Between the spinning blade rows of a vacuum pump stand fixed vane rows that hand the gas on downward. This half-disc makes up half of such a row; each pump takes four, so 1,200 a year. Take heights from its underside. Spacer rings with a 101.5 mm bore grip it above and below, leaving 0.5 mm between them, inside a 106 mm cuff. The rotor's neck inside it is 54 mm across. The blades below end at -0.75 and those above begin at 4.3. Those above reach from 62 to 100 mm in diameter and lean at 30°, upper edge leading, clockwise seen from above. The halves slide in from the sides. The gas load is slight; the surroundings are high vacuum and warm.

With 1,200 a year and 18 vanes in each half, one die that slits, bends and blanks is the way to get them all alike. I use 5052-H32 aluminium, 0.5 mm thick, which takes a 0.5 mm inside bend and fills the space between the rings.

The vanes bend up at 27°, leaning against the rotor's blades. They run from 31 to 47.5 mm radius and rise to about 3.5 mm, which leaves roughly 0.75 mm to the blades on both sides. A flat spoke beside each vane ties the two rims together.

The inner rim's bore is 56 mm, 1 mm clear of the rotor's neck. Five tabs, 12 wide, reach out to 52.8 mm radius, so the rings hold them over 2 mm and the cuff keeps the halves together. Each half stops 0.05 short of the centre line so that they never jam.

CAD program (CadQuery, mm):

```python
"""Medium stator."""

from math import radians, tan
import cadquery as cq

SHEET, VANES, VANE_TIP, SPOKE, SLIT, SPLIT, BEND_R, BEND_K = 0.5, 36, 47.5, 1, 0.5, 0.1, 0.5, 0.38
VANE_STEP = radians(360 / VANES)
RIM_R, HUB_RIM, TAB_R, TAB_W, TABS = 50.5, 3, 52.8, 12, 10
MEDIUM = dict(pitch=9.5, root=31, vane=27, blade=30, blades=28)


def vane_width(x):
    """Width of a stator vane in the flat, this far out along its spoke."""
    return x * tan(VANE_STEP) - SPOKE - SLIT


def bend_length(stage):
    return radians(stage["vane"]) * (BEND_R + BEND_K * SHEET)


def around_half(body):
    """The body repeated at every spoke of half a stator."""
    return (
        cq.Workplane("XY")
        .polarArray(0, 0, 360 / VANES, VANES // 2, fill=False)
        .eachpoint(lambda loc: body.val().moved(loc))
    )


def stator_outline(stage):
    """Half a stator disc with its clamping tabs."""
    tabs = cq.Workplane("XY").polarArray(RIM_R, 180 / TABS, 360, TABS).rect(TAB_W, TAB_W).extrude(SHEET)
    ring = cq.Workplane("XY").circle(TAB_R).circle(stage["root"] - HUB_RIM).extrude(SHEET)
    side = (
        cq.Workplane("XY", origin=(0, SPLIT / 2, 0))
        .box(2 * TAB_R + 2, TAB_R + 1, SHEET, centered=(True, False, False))
    )
    return cq.Workplane("XY").circle(RIM_R).extrude(SHEET).union(tabs).intersect(ring).intersect(side)


def stator_frame(stage):
    """What stays flat of it: two rims, the spokes and the tabs."""
    inner, outer = stage["root"] - SLIT, VANE_TIP + SLIT
    window = (
        cq.Workplane("XY")
        .polyline([(inner, SPOKE), (outer, SPOKE), (outer, outer * tan(VANE_STEP)), (inner, inner * tan(VANE_STEP))])
        .close()
        .extrude(SHEET)
    )
    return stator_outline(stage).cut(around_half(window))


def vane(stage):
    """One vane, bent up from the spoke that lies along x."""
    root, bend = stage["root"], bend_length(stage)
    hinge = SHEET + BEND_R
    leaf = (
        cq.Workplane("XY")
        .polyline([(root, SPOKE), (VANE_TIP, SPOKE)] + [(x, SPOKE + vane_width(x) - bend) for x in (VANE_TIP, root)])
        .close()
        .extrude(SHEET)
        .rotate((0, SPOKE, hinge), (1, SPOKE, hinge), stage["vane"])
    )
    return (
        cq.Workplane("XZ", origin=(0, SPOKE, 0))
        .moveTo(root, 0)
        .rect(VANE_TIP - root, SHEET, centered=False)
        .revolve(stage["vane"], (0, hinge), (1, hinge))
        .union(leaf)
    )


stage = MEDIUM

frame, one = stator_frame(stage), vane(stage)

result = frame.union(around_half(one))
```
